Three inductive proximity switches watch the rising column of a press loader, and something has to hold them on the carriage. Measure from the right-hand side of the carriage's 15 mm saddle plate, at its back face and mid-height. That side has M5 threads 7.5 mm forward, at 40 mm up and 110 mm down. The switches are 17 mm square and 28 long, and look left. Their faces belong 41.5 mm inboard, their centre line 80.5 mm forward, at heights of 48, −197 and −322 mm. Two M3 screws, 10.5 mm apart, cross each body 22 mm behind its face. The column's flank passes 48 mm inboard, with a 16 mm wide steel strip on it that stands 5 mm proud, on the switches' centre line. The carriage jerks at up to 25 m/s². 300 a year.

The switches sit well forward of the saddle and mostly below it, so this is a long angle: one wall runs forward along the saddle's side, the other turns in front of the switches. It reaches from 60 mm above mid-height to 334 below, 3.5 mm past the outer switches.

Some 209 mm hangs free under the saddle and gets shaken. The bend stiffens it, and 3 mm DC01 also gives the M3 screws six turns of thread, so the switches need no nuts. I cut it by laser, bend it once and tap it.

The front wall's inner face lies 89 mm forward, right against the switches' bodies; their screws come from behind. It is 28 mm wide over the bend and ends 25 mm inboard, well short of the switches' faces. At 42 mm it would stand 0.5 mm past them, and steel so close beside an inductive switch's face shifts its range and can hold it on. Ending at 25 frees the front 16.5 mm of each switch, and leaves 5.5 mm from the M3 threads' centres to the edge, 18 mm to the steel strip and 23 mm to the column's flank. Behind each switch 13.5 mm stay free for the lead. Two 5.5 mm holes fit the saddle. At 394 mm it is long for tumbling, so its edges are brushed before powder coating.

CAD program (CadQuery, mm):

```python
"""Sensor rail."""

import cadquery as cq

CLEARANCE = {3: 3.4, 4: 4.5, 5: 5.5, 6: 6.6, 8: 9, 16: 18}
EDGE_BREAK = 0.3  # on the cut edges of plates that are too large for the tumbler
STOUT = 3  # shelf and sensor holders
STOUT_BEND = 2 * STOUT
LIFT_STROKE = 300
LIMIT_PAST = 3  # where a limit switch trips; from full speed, with 10 ms of delay, the traverse then stops in 60 and the lift in 30
BEAM_Z = 1315
PROX_SCREWS = [(-22, -5.25), (-22, 5.25)]
DOG_H = 5
DOG_GAP = 1.5
LIFT_DOG_L = 64
CARRIAGE_W = 216
SADDLE_T = 15
SENSOR_RAIL_W, SENSOR_RAIL_D, SENSOR_RAIL_LOW, SENSOR_RAIL_TOP = 28, 92, -334, 60  # so wide that its steel stays 16.5 behind the switches' faces
SENSOR_RAIL_SCREWS = (-110, 40)
COLUMN_Z = 964
COLUMN_W = 120
LIFT_MIDDLE = BEAM_Z - COLUMN_Z  # where the nut stands at half stroke
LIFT_DOG = (-3, 214)
LIFT_LIMIT = (LIFT_STROKE + LIFT_DOG_L) / 2 + LIMIT_PAST
LIFT_SENSOR_X = (COLUMN_W - CARRIAGE_W) / 2 + DOG_H + DOG_GAP  # their faces, from the saddle's side
LIFT_SENSORS = [LIFT_DOG[1] - LIFT_MIDDLE + z for z in (-LIFT_LIMIT, -60, LIFT_LIMIT)]  # limit, home, limit
LIFT_SENSOR_SCREWS = [(LIFT_SENSOR_X - u, z + v) for z in LIFT_SENSORS for u, v in PROX_SCREWS]


def sensor_rail_as_cut():
    bend_x, bend_y = STOUT - STOUT_BEND, STOUT_BEND - SENSOR_RAIL_D  # the middle of the bend
    wall_x = STOUT - SENSOR_RAIL_W
    return (
        cq.Workplane("XY", origin=(0, 0, SENSOR_RAIL_LOW))
        .moveTo(0, -1)
        .lineTo(STOUT, -1)
        .lineTo(STOUT, bend_y)
        .tangentArcPoint((bend_x, -SENSOR_RAIL_D), relative=False)
        .lineTo(wall_x, -SENSOR_RAIL_D)
        .lineTo(wall_x, STOUT - SENSOR_RAIL_D)
        .lineTo(bend_x, STOUT - SENSOR_RAIL_D)
        .tangentArcPoint((0, bend_y), relative=False)
        .close()
        .extrude(SENSOR_RAIL_TOP - SENSOR_RAIL_LOW)
        .copyWorkplane(cq.Workplane("YZ", origin=(STOUT, 0, 0)))
        .pushPoints([(-SADDLE_T / 2, z) for z in SENSOR_RAIL_SCREWS])
        .hole(CLEARANCE[5], STOUT)
        .copyWorkplane(cq.Workplane("XZ", origin=(0, -SENSOR_RAIL_D, 0)))
        .pushPoints(LIFT_SENSOR_SCREWS)
        .hole(3, STOUT)
    )


# The edges round the narrow faces that the laser leaves on a bent piece's outline.
rail = sensor_rail_as_cut()
outline = rail.faces("|Z or >Y or <X")
# the screw holes lie in the broad faces and stay sharp
result = outline.edges().chamfer(EDGE_BREAK)
```
